A stop dog is clamped anywhere along a T-groove in an aluminium slide, and this part is what its two M4 screws pull against. The groove's mouth is 4.6 mm wide and its lips are 2 mm thick; below them it is 8.2 mm wide and 4.5 mm high. The dog is 28 mm long, and its screws stand 10 mm apart and reach 3.9 mm below the lips. Braking the slide pushes the dog along the groove with about 225 N on average. The part goes in from the slide's end and must slide easily when loosened. 800 a year.

Friction must hold 225 N. At 0.15 that takes 1.5 kN of clamping, 750 N per screw, which M4 gives easily.

The groove leaves only 4.5 mm of height, so the nut is 4 mm thick and the thread one diameter long. That calls for steel: C45, milled from flat bar. The screws' 3.9 mm end just inside it and can't jack against the groove's floor.

A width of 7.8 mm leaves 0.4 mm of play and puts 1.6 mm under each lip. One nut for both screws, 24 mm long, bears on 77 mm² in all; even 5 kN would press the aluminium with only 65 MPa. It also keeps both threads at the dog's 10 mm spacing while it is slid along.

The part in build123d (millimetres):

```python
"""Groove nut."""

from dataclasses import dataclass
from functools import cache
from math import radians, tan
from build123d import *

NZ = (0, 0, -1)
ON_BASE = (Align.CENTER, Align.CENTER, Align.MIN)
PITCH = {2.5: 0.45, 3: 0.5, 4: 0.7, 5: 0.8, 6: 1}
DRILL_POINT = 140
DOG_SCREWS = (12.5, 22.5)


@dataclass(frozen=True)
class Holes:
    """Like holes. kind: drill, flat (bottomed), ream, tap or sink (90 degree countersink); lead: chamfer at the mouth."""
    kind: str
    d: float
    depth: float
    into: tuple
    at: list
    through: bool = False
    fine: float = 0
    lead: float = 0

    @property
    def pitch(self):
        return self.fine or PITCH[self.d]

    @property
    def pilot(self):
        """Diameter and full depth of the hole that is drilled first."""
        if self.kind == "tap":
            return round(self.d - self.pitch, 1), self.depth + (0 if self.through else round(1.5 * self.pitch + 0.3, 1))
        if self.kind == "ream":
            return round(self.d - 0.2, 1), self.depth
        return self.d, self.depth


def cut_holes(table):
    """Cuts a table of holes into the part that is being built."""
    for h in table:
        with Locations(*[Plane(p, z_dir=h.into) for p in h.at]):
            if h.kind == "sink":
                Cone(h.d / 2, 0, h.d / 2, align=ON_BASE, mode=Mode.SUBTRACT)
                continue
            Cylinder(h.d / 2, h.depth, align=ON_BASE, mode=Mode.SUBTRACT)
            if h.lead:
                Cone(h.d / 2 + h.lead, h.d / 2 - 0.1, h.lead + 0.1, align=ON_BASE, mode=Mode.SUBTRACT)
            if h.kind != "flat" and not h.through:
                d, depth = h.pilot
                if depth > h.depth:
                    Cylinder(d / 2, depth, align=ON_BASE, mode=Mode.SUBTRACT)
                with Locations((0, 0, depth)):
                    Cone(d / 2, 0, d / 2 / tan(radians(DRILL_POINT / 2)), align=ON_BASE, mode=Mode.SUBTRACT)


def block(x, y, z, mode=Mode.ADD):
    """A box in the current part that spans x, y and z."""
    with Locations((sum(x) / 2, sum(y) / 2, sum(z) / 2)):
        Box(*(abs(b - a) for a, b in (x, y, z)), mode=mode)


TEE_W, TEE_T, TEE_X = 7.8, 4, (5.5, 29.5)
TEE_HOLES = [Holes("tap", 4, TEE_T, NZ, [(x, 0, 0) for x in DOG_SCREWS], True)]


@cache
def make_groove_nut():
    with BuildPart() as part:
        block(TEE_X, (-TEE_W / 2, TEE_W / 2), (-TEE_T, 0))
        cut_holes(TEE_HOLES)
    return part.part


result = make_groove_nut()
```
